In the undriven wheels of a small robot, something must keep the two wheel bearings apart on their fixed axle. Starting from the inboard bearing's inner ring, 32 mm outside, the outboard one's ring is 75 mm away and only 27 mm outside. The axle between them is just under 25 mm. A nut beyond the outboard bearing clamps both inner rings through this piece, while the outer rings and their seals turn close by. Around this piece the wheel is closed and dry. The axle, though, is the same as in the driven wheels: a 10 mm bore, open at its inboard end, leads to a 9 x 30 mm cable slot beneath this piece, and here no cable or seal fills it. Twenty are made a year.

A plain sleeve does the job, drilled and reamed from free-cutting bright bar and faced to 75 mm. The faces matter most, since a crooked one would tilt the clamped bearings.

The 25 mm bore slides on the axle. I make the outside 30 mm, which stays within the inboard ring and gives a 2.5 mm wall. At the outboard end that would overlap the smaller bearing's seal, so a 1.5 mm chamfer brings the face down to the ring's 27 mm.

That leaves a land only 1 mm wide there, about 82 mm². It is the price of the step in axle size, and a reason to use steel, not plastic or soft aluminium. Zinc plating covers storage and handling. It is not enough against road spray, which can come in through the open axle and rust the sleeve to it. Before the wheel runs outdoors, a rubber plug must close the axle's 10 mm bore at its inboard end.

CAD program (build123d, mm):

```python
"""Bearing spacer. Keeps the two bearings of an undriven wheel apart; z = 0 is its inboard end."""

from build123d import *

INNER_BEARING, OUTER_BEARING, BEARING_W = (25, 47, -55), (20, 42, 32), 12  # bore, outside, place: 6005 and 6004, sealed on both sides
SLEEVE_D, SLEEVE_BORE = 30, 25
SLEEVE_L = OUTER_BEARING[2] - INNER_BEARING[2] - BEARING_W


def turned(*profile):
    """A piece turned about z from its half section, as radius and place."""
    with BuildPart() as piece:
        with BuildSketch(Plane.XZ):
            Polygon(*profile, align=None)
        revolve(axis=Axis.Z)
    return piece.part


SLEEVE_OUTSIDE = [(SLEEVE_D / 2 - 1.5, SLEEVE_L), (SLEEVE_D / 2, SLEEVE_L - 1.5), (SLEEVE_D / 2, 0)]

result = turned((SLEEVE_BORE / 2, SLEEVE_L), *SLEEVE_OUTSIDE, (SLEEVE_BORE / 2, 0))
```
